The forearm of a force-feedback arm hinges in a fork and is worked by a push rod. This part is the forearm's root.

Datum: the hinge axis, with x along the forearm and the fork's middle as z = 0. The hinge pin is 8 mm and must turn with the forearm. The fork is 21 mm wide inside, less a 1 mm shim each side. The 16 mm forearm tube starts at x = 24, with a 2 mm pin at x = 31.5.

The rod end's ball is 9 mm wide, centred at z = -7, 45 mm from the hinge, at 150° to the forearm. It takes an M6 screw and a 2 mm spacer.

A 16 mm rubber buffer in the fork, 26.15 mm behind the hinge, must stop the elbow at 65° and at 175° between the tubes. At worst 27 N m acts on the hinge, and the rod pulls 1,050 N. Build 24 a year.

The block is a lever: tube on one side of the hinge, rod on the other. It is milled from 7075-T6, 19 mm thick to fill the fork between its shims.

The tube's socket is 20 mm deep and 16.1 mm in bore for adhesive. The hinge bore is 7.98 mm, so that the pin is pressed in and turns with the block.

A tail 14 mm wide runs out at 150° to the rod's screw. Past 17 mm it is cut to 10 mm thick, which makes room for the ball and spacer. There the rod's 602 N across the tail gives 52 MPa. Its pull along the tail, 11.5 mm off centre, adds nearly as much: about 100 MPa in all, a fifth of the alloy's yield.

The tail also carries on 29 mm past the hinge as a heel with a round end. At 175° the tail's flank meets the buffer, 7 + 8 = 15 mm from centre to centre line. At 65° the heel's flank meets the same buffer. One rubber sleeve therefore ends both travels.

The part in build123d (millimetres):

```python
"""Elbow block."""

from math import atan2, cos, degrees, radians, sin, tan
from build123d import *

LEAD = 0.4  # lead-in of bores and shaft ends
PRESS = 0.01  # twice this comes off the hinge bore, into which the pin is pressed
BOND = 0.1  # on the socket that the tube is glued into
F6001 = (12, 28, 8, 30.5, 1.5)
DRUM_T = 16
STOP_D = 8
STOP_SEAT = STOP_D - 2 * PRESS
HUB_T = 22
SHIM = 1
ELBOW_DRUM_Y = HUB_T / 2 + SHIM + F6001[4] + DRUM_T / 2
TUBE_D = 16
CRANK = 45
TAIL_ANGLE = 150
BALL_W = 9
CRANK_SPACER_L = 2
ROD_Z = CRANK_SPACER_L + (BALL_W + DRUM_T) / 2 - ELBOW_DRUM_Y
TAIL_Z = ROD_Z + BALL_W / 2 + CRANK_SPACER_L
BLOCK_T = 19
BLOCK_SOCKET = 24
BLOCK_L = 44
TAIL_W = 14
TAIL_HEEL = 22
TUBE_PIN = 7.5
X = Vector(1, 0, 0)
Z = Vector(0, 0, 1)
DOWN = (Align.CENTER, Align.CENTER, Align.MAX)


def polar(r, angle):
    return Vector(r * cos(radians(angle)), r * sin(radians(angle)))


def on(point, way=Z, x=None):
    """A place at point with its z along way."""
    return Location(Plane(Vector(point), x_dir=x, z_dir=way))


def face_at(z, points, way=Z):
    return [on((*tuple(p)[:2], z), way) for p in points]


def hole(spots, d, depth, point=False):
    """Holes that go in against each spot's z; point: they end in the drill's cone."""
    with Locations(*spots):
        Cylinder(d / 2, depth, align=DOWN, mode=Mode.SUBTRACT)
        if point:
            with Locations((0, 0, -depth)):
                Cone(0, d / 2, d / 2 / tan(radians(59)), align=DOWN, mode=Mode.SUBTRACT)


def lead_in(spots, d):
    with Locations(*spots):
        Cone(d / 2 - LEAD, d / 2 + LEAD, 2 * LEAD, align=DOWN, mode=Mode.SUBTRACT)


def seat(d, z0, z1, at=(0, 0)):
    """A through bore with a lead-in at both ends."""
    hole(face_at(z1, [at]), d, z1 - z0)
    lead_in(face_at(z1, [at]) + face_at(z0, [at], -Z), d)


def socket(spot, d, depth):
    hole([spot], d + BOND, depth, point=True)
    lead_in([spot], d + BOND)


def bar(a, b, width, mode=Mode.ADD):
    a, b = Vector(a), Vector(b)
    with Locations((a + b) / 2):
        SlotCenterToCenter((b - a).length, width, rotation=degrees(atan2((b - a).Y, (b - a).X)), mode=mode)


def corners(sketch, inner=True):
    """The sketch's inside corners, or its outside ones."""
    face, found = sketch.face(), []
    for v in face.vertices():
        filled = sum(face.is_inside(Vector(v) + polar(0.1, a)) for a in range(5, 360, 15))
        if filled > 13 if inner else filled < 11:
            found.append(v)
    return found


top, tail = BLOCK_T / 2, polar(CRANK, TAIL_ANGLE)
with BuildPart() as part:
    with BuildSketch() as side:
        Circle(12.5)
        Rectangle(BLOCK_L, BLOCK_T, align=(Align.MIN, Align.CENTER))
        bar(polar(-TAIL_HEEL, TAIL_ANGLE), tail, TAIL_W)  # the heel is the folding stop
        fillet(corners(side), 3.5)
    extrude(amount=top, both=True)
    with Locations(Pos(0, 0, TAIL_Z) * Rot(0, 0, TAIL_ANGLE) * Pos(17, 0)):
        Box(CRANK, 30, BLOCK_T, align=(Align.MIN, Align.CENTER, Align.MAX), mode=Mode.SUBTRACT)  # room for the rod end
    seat(STOP_SEAT, -top, top)
    hole(face_at(top, [tail]), 6, BLOCK_T)
    socket(on((BLOCK_L, 0, 0), X), TUBE_D, BLOCK_L - BLOCK_SOCKET)
    hole([on((BLOCK_SOCKET + TUBE_PIN, 0, top))], 2, BLOCK_T)

result = part.part
```
